Small gear wanted, four per pool cleaner, 80,000 a year. Two drive the tracks and two take power off again for the brushes.

It runs inside an acetal ring gear with 50 teeth, module 2, 25 degree pressure angle, at 38 mm between centres. The ring's tooth tips lie at 48.3 mm radius and its roots at 52.5 mm. Measured from the shoulder of its steel shaft, 16 mm of width is free inside the ring. The shaft's end is a 6 mm square, 9 mm long, its corners turned to 8 mm, with an M3 thread in its face; the screw's head is 5.6 mm across.

The worst torque is 1.5 N m at 100 rpm. The gears run open in pool water, with sand about and no grease.

With 50 teeth, module 2 and 38 mm between centres, the count must be 12. At 25 degrees that is just enough to avoid undercut teeth.

The tooth force is 1,500 / 12 = 125 N. On a 13 mm face, with a form factor near 0.28, it bends the teeth at 17 MPa. Glass-filled PBT takes that easily, hardly swells in water and differs from the acetal ring, which suits running without grease. I thin the teeth by about 0.17 mm at the pitch circle, so that a little sand passes.

The 17 MPa leaves out the notch at the tooth roots. A sharp one can double or treble the stress, to some 35 to 50 MPa, which is too much for glass-filled PBT over millions of turns. So both corners of every tooth gap have a 0.5 mm radius; it ends near 10 mm from the axis, and the ring's tips come no closer than about 10.3 mm. Rounded like that, the roots still see a third to a half more than 17 MPa, some 23 to 26 MPa, which the PBT bears.

The hub has a square seat 9 mm deep, then a 2 mm web for the screw to clamp. The head sits in a recess 2 mm deep in the far face.

Solid, the middle would shrink unevenly. Pockets between hub and teeth leave walls of about 1.9 to 2.9 mm, joined by four ribs. All of it opens along the axis, so the mould is simple.

CAD program (CadQuery, mm):

```python
"""Pinion."""

import math
import cadquery as cq

LEAST_DRAFT = 0.6
MODULE, PRESSURE_ANGLE, BACKLASH = 2, 25, 0.35
PINION_TEETH = 12
GEAR_W = 13
ROOT_R = 0.5  # in both corners of every tooth gap; a sharp notch there would break the teeth in time
SHAFT_END_D = 8
SHAFT_SQUARE = 6
SHAFT_END_L = 9
HUB_DEPTH, HUB_WEB, HUB_PLAY = SHAFT_END_L, 2, 0.25
M3_CLEAR = 3.4


def lean(height, degrees):
    return abs(height) * math.tan(math.radians(degrees))


def polar(radius, degrees):
    return radius * math.cos(math.radians(degrees)), radius * math.sin(math.radians(degrees))


def prism(width, length, height, draft):
    """A rectangular block on z = 0, narrowing by the draft on its way up."""
    less = 2 * lean(height, draft)
    return (
        cq.Workplane("XY")
        .rect(width, length)
        .workplane(offset=height)
        .rect(width - less, length - less)
        .loft(ruled=True)
    )


def peg(d, start, end, draft):
    """A round of diameter d at start, narrowing by the draft toward end."""
    cone = cq.Solid.makeCone(
        d / 2,
        d / 2 - lean(end - start, draft),
        abs(end - start),
        cq.Vector(0, 0, start),
        cq.Vector(0, 0, math.copysign(1, end - start)),
    )
    return cq.Workplane(obj=cone)


def gear_outline(teeth, root, tip, thickness, height):
    """Involute teeth of the given thickness on the pitch circle, one of them on +x."""
    pitch_r = MODULE * teeth / 2
    base = pitch_r * math.cos(math.radians(PRESSURE_ANGLE))
    low = max(root, base)

    def involute(a):
        return math.tan(a) - a

    def half(r):
        return math.degrees(
            thickness / 2 / pitch_r
            + involute(math.radians(PRESSURE_ANGLE))
            - involute(math.acos(min(base / r, 1)))
        )

    def on(r, side, tooth):
        return polar(r, tooth * 360 / teeth + side * half(r))

    # of the rounding, up the straight flank and along the gap's floor
    reach = ROOT_R * math.tan(math.radians(90 - 180 / teeth + half(root)) / 2)

    wire = cq.Workplane("XY", origin=(0, 0, height)).moveTo(*on(root + reach, -1, 0))
    for k in range(teeth):
        start, end = cq.Vector(*on(root, 1, k)), cq.Vector(*on(root, -1, k + 1))
        step = (end - start).normalized() * reach
        floor_start, floor_end = start + step, end - step
        wire = (
            wire.lineTo(*on(low, -1, k))
            .threePointArc(on((low + tip) / 2, -1, k), on(tip, -1, k))
            .lineTo(*on(tip, 1, k))
            .threePointArc(on((low + tip) / 2, 1, k), on(low, 1, k))
            .lineTo(*on(root + reach, 1, k))
            .tangentArcPoint((floor_start.x, floor_start.y), relative=False)
            .lineTo(floor_end.x, floor_end.y)
            .tangentArcPoint(on(root + reach, -1, k + 1), relative=False)
        )
    return wire.close().val()


def gear(teeth, root, tip, thickness, width):
    """Teeth that thin by the draft toward the top; those of ring and pinion lean alike, so their flanks stay parallel."""
    less = lean(width, LEAST_DRAFT)
    bottom = gear_outline(teeth, root, tip, thickness, 0)
    top = gear_outline(teeth, root - less, tip - less, thickness - 2.2 * less, width)
    return cq.Workplane(obj=cq.Solid.makeLoft([bottom, top], True))


pitch_r = MODULE * PINION_TEETH / 2
pinion = gear(
    PINION_TEETH,
    pitch_r - 1.25 * MODULE,
    pitch_r + MODULE,
    (math.pi * MODULE - BACKLASH) / 2,
    GEAR_W,
)

# The seat of the shaft's 8 mm end, milled to a square
seat = peg(SHAFT_END_D + HUB_PLAY, 0, HUB_DEPTH, LEAST_DRAFT).intersect(
    prism(SHAFT_SQUARE + HUB_PLAY, SHAFT_SQUARE + HUB_PLAY, HUB_DEPTH, LEAST_DRAFT)
)
screw_hole = cq.Workplane("XY").circle(M3_CLEAR / 2).extrude(GEAR_W)
recess = peg(13, GEAR_W, HUB_DEPTH + HUB_WEB, 5)
pinion = pinion.cut(seat).cut(screw_hole).cut(recess)

# pockets keep the wall even
hub = peg(12, 0, GEAR_W, -LEAST_DRAFT)
web = prism(20, 1.4, GEAR_W, -LEAST_DRAFT)
pockets = peg(15.2, 0, HUB_DEPTH - 0.5, LEAST_DRAFT).cut(hub)
for a in (45, 135):
    pockets = pockets.cut(web.rotate((0, 0, 0), (0, 0, 1), a))

result = pinion.cut(pockets)
```
